It mounts a steering servo on the car and steadies the gear train's upper ends. Datum: body centre in plan, z from the servo's underside, mm.

- Case below: outside 20x41, spigot 18x39 at z 14-15.5. A dust seal of ⌀0.5 cord lies round the spigot's foot, on the seam at z 14, and needs a rebate in the cover. Screws ⌀1.6 rise to z 19.5 at (±7.5, ±18).
- Chassis: plate under z 17, screws on 49x10.
- Bearing ⌀10, z 23.2-25.7, at (0, 10.5), 150 N. Its ⌀6 shaft passes out with a ⌀0.8 sealing ring.
- Pin tips ⌀1.5 at (-2.61, -13.87) and (1.92, -7.15), to z 25.6.
- Bush ⌀2.2, flange seated at z 23.35, at (0, 0.56); pin to z 25.9.
- Gears on these pins, in order: ⌀6.3 to z 24.6, ⌀12.5 to 24.4, ⌀13 to 22.8. Output wheel: ⌀16.8 to 20.8.
- A ⌀2 pin, top z 22.8, circles the shaft at radius 5.9. Stop it 90° either side of +y, at 200 N.
- 10,000 yearly.

Bearing, bush and pin tips must line up with seats in the case below. The cover is moulded in PA6-GF30 and its seats are milled in one set-up: 10.01 mm for a push fit on the bearing, and 1.53 mm for the tips.

The roof follows the gears in steps and is mostly 1.1 mm thick. Over the pin tips only 0.55 mm remains, the price of a low top.

Two lugs, hollowed to the stop pin's round, end its travel. They take 200 N on 1.7 x 1.5 mm, or 78 MPa, which needs testing. A cone above the bearing leads the sealing ring in and squeezes it.

The mounting tabs are 2.3 mm thick, with a 0.8 mm cove at the root and a 1.6 mm wide rib along the middle. Their holes are slotted open to the ends. Pilot holes of 1.3 mm give each case screw 4 mm of thread.

The part in build123d (millimetres):

```python
"""Top cover."""

import math
from build123d import *

case_w, case_l, case_h, case_r = 20, 41, 26.4, 1.8
mould_draft, inside_r = 0.5, 0.4
high_seam = 14
cover_wall = 0.85
spigot_play = 0.15
spigot_r = 1.2
lead_in = 0.3
spigot_in = cover_wall + spigot_play
edge_break = 0.1
seal_w = 0.6
seal_h = 0.39
screw_x = 7.5
screw_y = 18
screw_pilot = 1.3
floor_t = 1
pad_z = 15.5
thrust_z = 21.2
shoulder_z, shelf_z, ramp_l, ramp_blend, shoulder_blend, roof_blend = 24.5, 22, 2.7, 0.6, 0.25, 0.3
roof_z, roof_in, roof_r, roof_draft, roof_t = 25.8, 0.95, 1.3, 3, 1.1
label_y, label_w, label_l, label_border, label_depth = -9.7, 15.8, 17, 1, 0.1
boss_d, boss_top_d, boss_z, flute_d, flute_pcd, flutes = 14.6, 13.4, 26.8, 2.8, 15.5, 5
crown_d, crown_top_d, crown_z, pip_d, pip_z, small_blend = 11, 10.6, 27.3, 4.2, 27, 0.15
tab_z, tab_t, tab_w, tab_span, tab_r, tab_root = 17, 2.3, 19.2, 54.6, 1.8, 0.8
mount_x, mount_y, mount_d, mount_slot = 10, 49, 4.4, 2.5  # standard servo pattern, 49 x 10
rib_w, rib_end, rib_high, rib_low = 1.6, 25.2, 1.7, 0.5
cover_post_r, cover_boss_d, pilot_depth, gear_gap, wheel_gap = 1.6, 4.2, 5, 0.2, 0.3
tip_play, short_end_play, stop_play = 0.15, 0.15, 0.05  # over the pins' tips, over the first two gears, round the stop pin
first_pinion = (0.3, 14, 0.2)
second_wheel, second_pinion = (0.3, 40, -0.2), (0.3, 11, 0.3)
third_wheel, third_pinion = (0.3, 42, -0.3), (0.4, 9, 0.35)
output_wheel = (0.4, 40, 0)
second_swing, first_swing = 14, 34  # lines of centres, from the long axis
gear_bore = 1.53
short_pin_l = 6
long_pin_top = 25.9
first_wheel_t = 1.5
second_wheel_t = 1.2
first_face = 1.9
second_face = 2
bush_boss_d = 4.8
bush_seat_d, bush_depth, bush_core_d = 2.175, 1.95, 1.8
output_y, output_z, output_t = 10.5, 16.3, 4.5
bearing_d = 10
bearing_w = 2.5
high_bearing_z = 23.2
high_seat_d = 10.01
seat_boss_d = 12.4
cover_seat_z, shaft_play = 23.35, 0.15
shaft_hole = 6.3
gland_d, gland_h, gland_angle = 7.75, 0.75, 35  # a cone that presses the ring against shaft and inner ring
stop_r = 5.9
stop_d = 2
stop_lug_t = 3.6
motor_z = 19.6


def centres(a, b):
    return a[0] * ((a[1] + b[1]) / 2 + a[2] + b[2])


def tip_d(gear):
    return gear[0] * (gear[1] + 2 + 2 * gear[2])


def polar(r, angle, about=(0, 0)):
    return about[0] + r * math.cos(math.radians(angle)), about[1] + r * math.sin(math.radians(angle))


output_at = (0, output_y)
third_at = polar(centres(third_pinion, output_wheel), -90, output_at)
second_at = polar(centres(second_pinion, third_wheel), -90 + second_swing, third_at)
first_at = polar(centres(first_pinion, second_wheel), -90 - first_swing, second_at)
second_top = thrust_z + second_face + second_wheel_t
first_top = thrust_z + first_wheel_t + first_face
high_bearing_top = high_bearing_z + bearing_w
gland_z = high_bearing_top + shaft_play
tip_seats = [(first_at, first_top + short_end_play), (second_at, second_top + short_end_play)]
tip_seat_top = motor_z + short_pin_l + tip_play
corners = [(sx * screw_x, sy * screw_y) for sy in (-1, 1) for sx in (-1, 1)]
on_floor = (Align.CENTER, Align.CENTER, Align.MIN)
hanging = (Align.CENTER, Align.CENTER, Align.MAX)


def level(z):
    return Plane.XY.offset(z)


def outline(inset=0, r=None):
    """The case in plan, drawn in by inset."""
    with BuildSketch(mode=Mode.PRIVATE) as plan:
        RectangleRounded(case_w - 2 * inset, case_l - 2 * inset, r or case_r - inset * (case_r - spigot_r) / spigot_in)
    return plan.sketch


def drafted(plan, amount, angle=mould_draft):
    """A level sketch extruded up or down; its walls lean in by the angle."""
    way, solids = Vector(0, 0, math.copysign(1, amount)), []
    for face in plan.faces():
        prism = Solid.extrude(face, (0, 0, amount))
        walls = [wall for wall in prism.faces() if abs(wall.normal_at().Z) < 0.5]
        solids.append(prism.draft(walls, Plane(face.center(), z_dir=way), angle))
    return Part(solids)


def hollow(plan, amount):
    """A drafted pocket with a rounded floor."""
    with BuildPart(mode=Mode.PRIVATE) as pocket:
        add(drafted(plan, amount))
        fillet(pocket.edges().group_by(Axis.Z)[-1 if amount > 0 else 0], inside_r)
    return pocket.part


def seat(d, depth, lead):
    """A bore from z = 0 upward, with a lead-in."""
    with BuildPart(mode=Mode.PRIVATE) as bore:
        Cylinder(d / 2, depth, align=on_floor)
        Cone(d / 2 + lead, d / 2, lead, align=on_floor)
    return bore.part


def seal_rebate():
    return outline(spigot_in - seal_w)


def roof_plan(inset, r):
    """The raised roof: square at the motor end, round about the output."""
    half, end = case_w / 2 - inset, inset - case_l / 2
    with BuildSketch(mode=Mode.PRIVATE) as plan:
        with BuildLine():
            Polyline((-half, output_y), (-half, end), (half, end), (half, output_y))
            ThreePointArc((half, output_y), (0, output_y + half), (-half, output_y))
        make_face()
        fillet(plan.vertices().group_by(Axis.Y)[0], r)
    return plan.sketch


tab_top, ceiling = tab_z + tab_t, roof_z - roof_t
with BuildPart(mode=Mode.PRIVATE) as rib:
    with BuildSketch(level(tab_top), mode=Mode.PRIVATE) as plan:
        SlotOverall(2 * rib_end, rib_w, rotation=90)
    add(drafted(plan.sketch, rib_high))
    with BuildSketch(Plane.YZ):
        Polygon((-rib_end, tab_top), (rib_end, tab_top), (rib_end, tab_top + rib_low), (case_l / 2 - cover_wall, tab_top + rib_high),
                (cover_wall - case_l / 2, tab_top + rib_high), (-rib_end, tab_top + rib_low), align=None)
    extrude(amount=rib_w, both=True, mode=Mode.INTERSECT)
    fillet([e for e in rib.edges() if e.bounding_box().min.Z > tab_top + small_blend and e.length > rib_w], small_blend)
with BuildPart(mode=Mode.PRIVATE) as tabs:  # a cove follows the wall round their roots
    with Locations((0, 0, tab_z)):
        Box(2 * case_w, 2 * case_l, tab_t, align=on_floor)
    extrude(level(tab_top) * outline(edge_break / 2), 2 * tab_root)
    fillet(tabs.faces().filter_by(Axis.Z).sort_by(Axis.Z)[1].inner_wires()[0].edges(), tab_root)
    with BuildSketch(level(tab_z), mode=Mode.PRIVATE) as plan:
        RectangleRounded(tab_w, tab_span, tab_r)
    add(drafted(plan.sketch, tab_t + tab_root), mode=Mode.INTERSECT)
    with BuildSketch(level(tab_z)):
        with GridLocations(mount_x, mount_y, 2, 2):
            Circle(mount_d / 2)
        with GridLocations(mount_x, tab_span, 2, 2):
            Rectangle(mount_slot, tab_span - mount_y)
    extrude(amount=tab_t + tab_root, mode=Mode.SUBTRACT)
    fillet([e for e in tabs.edges().filter_by_position(Axis.Z, tab_top - 0.01, tab_top + 0.01) if abs(e.center().Y) > case_l / 2 + tab_root], small_blend)
with BuildPart(mode=Mode.PRIVATE) as boss:  # fluted cone and crown round the output
    with BuildSketch(Plane.XZ):
        Polygon((0, roof_z), (boss_d / 2, roof_z), (boss_top_d / 2, boss_z), (crown_d / 2, boss_z), (crown_top_d / 2, crown_z), (0, crown_z), align=None)
    revolve(axis=Axis.Z)
    fillet(boss.edges().group_by(Axis.Z)[-1].filter_by(GeomType.CIRCLE) + boss.edges().filter_by(GeomType.CIRCLE).sort_by(SortBy.RADIUS)[-2:-1], small_blend)
    with Locations((0, 0, roof_z)), PolarLocations(flute_pcd / 2, flutes, 90):
        Cone(flute_d / 2, flute_d / 2 + edge_break / 2, boss_z - roof_z, align=on_floor, mode=Mode.SUBTRACT)
with BuildPart(mode=Mode.PRIVATE) as pip:  # boss over the third gear's pin
    with Locations((*third_at, roof_z)):
        Cone(pip_d / 2 + edge_break / 2, pip_d / 2, pip_z - roof_z, align=on_floor)
    fillet(pip.edges().sort_by(Axis.Z)[-1], small_blend)
with BuildPart(mode=Mode.PRIVATE) as label_pad:
    with BuildSketch(level(roof_z)):
        with Locations((0, label_y)):
            RectangleRounded(label_w, label_l, roof_r)
    extrude(amount=case_h - roof_z, taper=3 * roof_draft)
    fillet(label_pad.edges().group_by(Axis.Z)[-1], small_blend)
with BuildPart(mode=Mode.PRIVATE) as roof:
    add(drafted(level(shelf_z) * roof_plan(roof_in, roof_r), roof_z - shelf_z, roof_draft))
    fillet(roof.edges().group_by(Axis.Z)[-1], roof_blend)
with BuildPart() as cover:
    add(drafted(level(tab_z) * outline(), shoulder_z - tab_z))
    with BuildSketch(Plane.YZ):  # the shoulder drops to a shelf round the output
        Polygon((0, shoulder_z), (ramp_l, shelf_z), (case_l, shelf_z), (case_l, shoulder_z), align=None)
    extrude(amount=case_w, both=True, mode=Mode.SUBTRACT)
    fillet(cover.edges().filter_by(Axis.X).filter_by_position(Axis.Y, -1, ramp_l + 1), ramp_blend)
    fillet([e for e in cover.edges() if e.bounding_box().min.Z > shelf_z - 0.01 and (abs(e.center().X) > case_w / 2 - case_r or abs(e.center().Y) > case_l / 2 - case_r)], shoulder_blend)
    add(roof.part)
    fillet([e for e in cover.edges(Select.NEW) if e.center().Z < shoulder_z + 0.01], roof_blend)
    add(drafted(level(tab_z) * outline(), high_seam - tab_z))
    add(tabs.part)
    add(rib.part)
    add(label_pad.part)
    with BuildSketch(level(case_h)):
        with Locations((0, label_y)):
            RectangleRounded(label_w - 2 * label_border, label_l - 2 * label_border, roof_r + label_border)
    extrude(amount=-label_depth, mode=Mode.SUBTRACT)
    with Locations(output_at):
        add(boss.part)
    add(pip.part)

    # The gear room
    extrude(level(high_seam) * seal_rebate(), seal_h, mode=Mode.SUBTRACT)
    extrude(level(high_seam) * outline(cover_wall), pad_z - high_seam, mode=Mode.SUBTRACT)
    with BuildSketch(level(pad_z), mode=Mode.PRIVATE) as plan:
        add(outline(cover_wall))
        with Locations(*[(x + math.copysign(cover_post_r, x), y + math.copysign(cover_post_r, y)) for x, y in corners]):
            RectangleRounded(4 * cover_post_r, 4 * cover_post_r, cover_post_r, mode=Mode.SUBTRACT)
    tall_room = hollow(plan.sketch, shoulder_z - roof_t - pad_z)
    with BuildPart(mode=Mode.SUBTRACT):
        add(tall_room)
        with Locations((0, -roof_t / 2, shelf_z - floor_t)):
            Box(case_w, case_l, case_h, align=(Align.CENTER, Align.MIN, Align.MIN), mode=Mode.SUBTRACT)
    with Locations((*output_at, output_z + output_t + wheel_gap)):
        Cylinder(tip_d(output_wheel) / 2 + gear_gap, floor_t, align=hanging, mode=Mode.SUBTRACT)
    with BuildPart(mode=Mode.SUBTRACT):
        add(hollow(level(output_z + output_t) * roof_plan(roof_in + roof_t, roof_r), ceiling - output_z - output_t))
        with Locations(*[(x, y, pad_z) for x, y in corners[:2]]):
            Cone(cover_post_r, cover_post_r + edge_break, case_h - pad_z, align=on_floor, mode=Mode.SUBTRACT)
    with Locations((*second_at, second_top + short_end_play + wheel_gap)):
        Cylinder(tip_d(second_wheel) / 2 + gear_gap, second_wheel_t + short_end_play + 2 * wheel_gap, align=hanging, mode=Mode.SUBTRACT)
    with BuildSketch(level(ceiling)):
        with Locations((0, label_y)):
            RectangleRounded(label_w - 2 * roof_t, label_l - 2 * roof_t, roof_r)
    extrude(amount=case_h - label_depth - roof_t - ceiling, mode=Mode.SUBTRACT)
    for at, low in tip_seats:  # these seats carry the short pins' tips and keep the gears down
        with Locations((*at, low)):
            Cylinder(cover_boss_d / 2, roof_z - low, align=on_floor)
            add(seat(gear_bore, tip_seat_top - low, edge_break), mode=Mode.SUBTRACT)
    with BuildSketch(level(cover_seat_z)):  # seats of bearing and bush; the second wheel passes close by
        with Locations(output_at):
            Circle(seat_boss_d / 2)
        with Locations(third_at):
            Circle(bush_boss_d / 2)
            Rectangle(floor_t, bush_boss_d, align=(Align.CENTER, Align.MIN))
        with Locations(second_at):
            Circle(tip_d(second_wheel) / 2 + gear_gap, mode=Mode.SUBTRACT)
    extrude(amount=ceiling - cover_seat_z)
    with BuildSketch(level(ceiling)):  # lugs that end the stop pin's travel, hollowed to its round
        with Locations((0, output_y - lead_in)):
            Rectangle(case_w - 2 * (roof_in + roof_t / 2), stop_lug_t, align=(Align.CENTER, Align.MAX))
        with Locations(*[(side * stop_r, output_y + stop_play) for side in (-1, 1)]):
            Circle(stop_d / 2 + stop_play, mode=Mode.SUBTRACT)
        with Locations(output_at):
            Circle(bearing_d / 2 + gear_gap, mode=Mode.SUBTRACT)
    extrude(amount=output_z + output_t + wheel_gap - ceiling)
    with Locations((*output_at, cover_seat_z)):
        add(seat(high_seat_d, gland_z - cover_seat_z, gear_gap), mode=Mode.SUBTRACT)
    with Locations((*output_at, gland_z)):  # the gland is wider at its mouth than the ring, and so its own lead-in
        Cone(gland_d / 2, gland_d / 2 - gland_h * math.tan(math.radians(gland_angle)), gland_h, align=on_floor, mode=Mode.SUBTRACT)
        Cylinder(shaft_hole / 2, crown_z - gland_z, align=on_floor, mode=Mode.SUBTRACT)
    with Locations((*third_at, cover_seat_z)):
        add(seat(bush_seat_d, bush_depth, edge_break), mode=Mode.SUBTRACT)
        Cylinder(bush_core_d / 2, long_pin_top + tip_play - cover_seat_z, align=on_floor, mode=Mode.SUBTRACT)
    with Locations(*[(x, y, pad_z) for x, y in corners]):
        Cylinder(screw_pilot / 2, pilot_depth, align=on_floor, mode=Mode.SUBTRACT)

result = cover.part
```
